- Closes the end of a driverless vehicle below its scanner's slit and carries buttons and lights.
- Datum: vehicle centre, heights from the floor. Outer face at y −830 up to x ±350, then slanting to (±590, −796), corner radius 100, and back along the sides to y −650, where the side covers begin.
- Room: from 15 to 180 high; a laser beam passes at 192.
- Fixing: M6 threads in chassis lugs on both sides at y −678, 127 and 155 high.
- Sunk panel, taped on behind: visible from x ±245 at height 42 to ±308 at 165.
- Buttons for 22 mm holes, 152 high on the slants: 72 and 136 from the bend at the left; 34, 72 and 136 at the right.
- Light strip on each slant: screws 45 and 135 from the bend, 40 and 68 high; lead at 90, 54 high.
- 80 a year. Hands touch the edges.

One wrapped sheet avoids seams at the corners, where the vehicle gets knocked. It is 2 mm DC01, with all openings laser cut in the flat blank and the corners formed afterwards to 100 mm outside radius. The two shallow bends at the front have a 300 mm radius and end about 21 mm from the break, so the hole at 34 mm still lies in flat sheet.

The cover runs from 22 to 180 mm, just up to the slit. The panel opening is a trapezium with 36 mm corner radii.

Button holes are 22.3 mm. Each light strip gets two 3.4 mm screw holes and an 8 mm hole for its lead. The lug holes are 7.5 mm for M6, which gives 0.75 mm each way to line up a long bent sheet with a welded chassis. The outer edges and the panel opening are chamfered by 0.3 mm before powder coating.

The part in build123d (millimetres):

```python
"""End cover."""

from dataclasses import dataclass
from functools import cache
from math import atan2, cos, degrees, radians, sin, tan
from build123d import *

PITCH = {3: 0.5, 4: 0.7, 5: 0.8, 6: 1, 8: 1.25, 10: 1.5, 12: 1.75}
TAP_DRILL = {3: 2.5, 4: 3.3, 5: 4.2, 6: 5, 8: 6.8, 10: 8.5, 12: 10.2}
SHEET_BREAK = 0.3


@dataclass
class Holes:
    """A pattern of like holes, drilled into a plane from its outside."""
    plane: Plane
    points: list
    d: float
    depth: float
    kind: str = "drill"  # drill, ream, bore, tap, or flat for a counterbore
    through: bool = True
    fine: float = 0  # the pitch, if it isn't the coarse one
    sink: float = 0  # chamfer of the mouth

    pitch = property(lambda h: h.fine or PITCH[h.d])
    tap_drill = property(lambda h: round(h.d - h.fine, 1) if h.fine else TAP_DRILL[h.d])

    @property
    def drilled(self):
        return self.depth + 3 * self.pitch if self.kind == "tap" and not self.through else self.depth


def above(z):
    return Plane.XY.offset(z)


DOWN = (Align.CENTER, Align.CENTER, Align.MAX)


def drill(patterns):
    """Cuts the patterns into the part that is being built."""
    for h in patterns:
        with Locations(*[h.plane.location * Pos(x, y) for x, y in h.points]):
            Cylinder(h.d / 2, h.depth, align=DOWN, mode=Mode.SUBTRACT)
            if h.drilled > h.depth:
                Cylinder(h.tap_drill / 2, h.drilled, align=DOWN, mode=Mode.SUBTRACT)
            if h.sink:
                Cone(h.d / 2, h.d / 2 + h.sink, h.sink, align=DOWN, mode=Mode.SUBTRACT)


HALF_W, HALF_L, BOW, BOW_AT, BOW_R, CORNER_R = 590, 830, 34, 350, 300, 100
SKIRT = 22
LEDGE = 180
COVER_T = 2
COVER_SEAM = 650
PANEL_LOW = 42
PANEL_HIGH = 165
PANEL_NARROW = 245
PANEL_WIDE = 308
LIGHT_LOW = 34
LIGHT_HIGH = 74
BUTTON_Z, BUTTON_HOLE = 152, 22.3
LUG_SCREWS = (127, 155)
LUGS = (-678, -622, -330, 330, 622, 678)
OUTLINE = tuple((s * x, s * y, r) for s in (1, -1) for x, y, r in ((-HALF_W, BOW - HALF_L, CORNER_R), (-BOW_AT, -HALF_L, BOW_R), (BOW_AT, -HALF_L, BOW_R), (HALF_W, BOW - HALF_L, CORNER_R)))


@dataclass(frozen=True)
class Fold:
    """A bent section: corners (x, y, inside radius) of one face, with the metal on their left."""
    corners: tuple
    t: float


def shifted(corners, by, closed=False):
    """The corners moved to their left, each with its turning angle."""
    out, count = [], len(corners)
    for k, (x, y, *_) in enumerate(corners):
        before, after = corners[k - 1], corners[(k + 1) % count]
        coming, going = atan2(y - before[1], x - before[0]), atan2(after[1] - y, after[0] - x)
        if not closed:
            coming, going = (going if k == 0 else coming), (coming if k == count - 1 else going)
        turn = atan2(sin(going - coming), cos(going - coming))
        way, far = coming + turn / 2, by / cos(turn / 2)
        out.append((Vector(x - far * sin(way), y + far * cos(way)), coming, turn))
    return out


def rounded_line(corners, by, radius_of, closed=False):
    """Draws the line that runs beside the corners, with an arc at each; returns its two ends."""
    ends = []
    for (p, way, turn), corner in zip(shifted(corners, by, closed), corners):
        leg = radius_of(corner, turn) * tan(abs(turn) / 2) if turn else 0
        coming, going = Vector(cos(way), sin(way)), Vector(cos(way + turn), sin(way + turn))
        ends.append((p - coming * leg, p + going * leg))
        if turn:
            TangentArc(*ends[-1], tangent=coming)
    for (_, a), (b, _) in zip(ends, ends[1:] + ends[:closed]):
        Line(a, b)
    return ends[0][0], ends[-1][1]


def fold_section(fold, plane=Plane.XY):
    with BuildSketch(plane) as sketch:
        with BuildLine():
            near, far = (rounded_line(fold.corners, by, lambda c, turn: c[2] + (fold.t - by if turn > 0 else by)) for by in (0, fold.t))
            Line(near[0], far[0])
            Line(near[1], far[1])
        make_face()
    return sketch.sketch


def break_edges(t, by):
    """Chamfers both sides of every cut face of the sheet, t thick, that is being built."""
    if by:
        rims = [edge for face in faces() if 2 * face.area < t * face.outer_wire().length for edge in face.edges()]
        chamfer([edge for edge in rims if rims.count(edge) == 1], by)


FRONT = Plane((0, -HALF_L, 0), (1, 0, 0), (0, -1, 0))
BOW_ANGLE = degrees(atan2(BOW, HALF_W - BOW_AT))
BUTTONS = ((-1, 136), (-1, 72), (1, 34), (1, 72), (1, 136))  # side, and distance along its slanted face; the innermost is kept off the bend
LIGHT_SCREWS, LIGHT_LEAD, LIGHT_HOLE = [(45, LIGHT_LOW + 6), (135, LIGHT_HIGH - 6)], (90, (LIGHT_LOW + LIGHT_HIGH) / 2), 8


def facet(side):
    """The slanted face at that side of the front, from its break outward; y is up."""
    a = radians(BOW_ANGLE)
    return Plane((side * BOW_AT, -HALF_L, 0), (cos(a), side * sin(a), 0), (side * sin(a), -cos(a), 0))


def flank(side):
    return Plane((side * HALF_W, 0, 0), (0, side, 0), (side, 0, 0))


END_COVER = Fold(((-HALF_W, -COVER_SEAM), *((x, y, r - COVER_T) for x, y, r in OUTLINE[:4]), (HALF_W, -COVER_SEAM)), COVER_T)
PANEL = ((-PANEL_NARROW, PANEL_LOW), (PANEL_NARROW, PANEL_LOW), (PANEL_WIDE, PANEL_HIGH), (-PANEL_WIDE, PANEL_HIGH))
PANEL_R = 36


def panel_outline(inset, plane):
    with BuildSketch(plane) as sketch:
        with BuildLine():
            rounded_line(PANEL, inset, lambda c, turn: PANEL_R - inset, True)
        make_face()
    return sketch.sketch


@cache
def make_end_cover(edge=SHEET_BREAK):
    with BuildPart() as cover:
        extrude(fold_section(END_COVER, above(SKIRT)), LEDGE - SKIRT, dir=(0, 0, 1))
        extrude(panel_outline(0, FRONT), -COVER_T, mode=Mode.SUBTRACT)
        break_edges(COVER_T, edge)
        for side in (-1, 1):
            drill([Holes(facet(side), [(s * u, BUTTON_Z) for s, u in BUTTONS if s == side], BUTTON_HOLE, COVER_T + 1),
                   Holes(facet(side), [(side * u, z) for u, z in LIGHT_SCREWS], 3.4, COVER_T + 1), Holes(facet(side), [(side * LIGHT_LEAD[0], LIGHT_LEAD[1])], LIGHT_HOLE, COVER_T + 1),
                   Holes(flank(side), [(side * LUGS[0], z) for z in LUG_SCREWS], 7.5, COVER_T + 1)])
    return cover.part


result = make_end_cover()
```
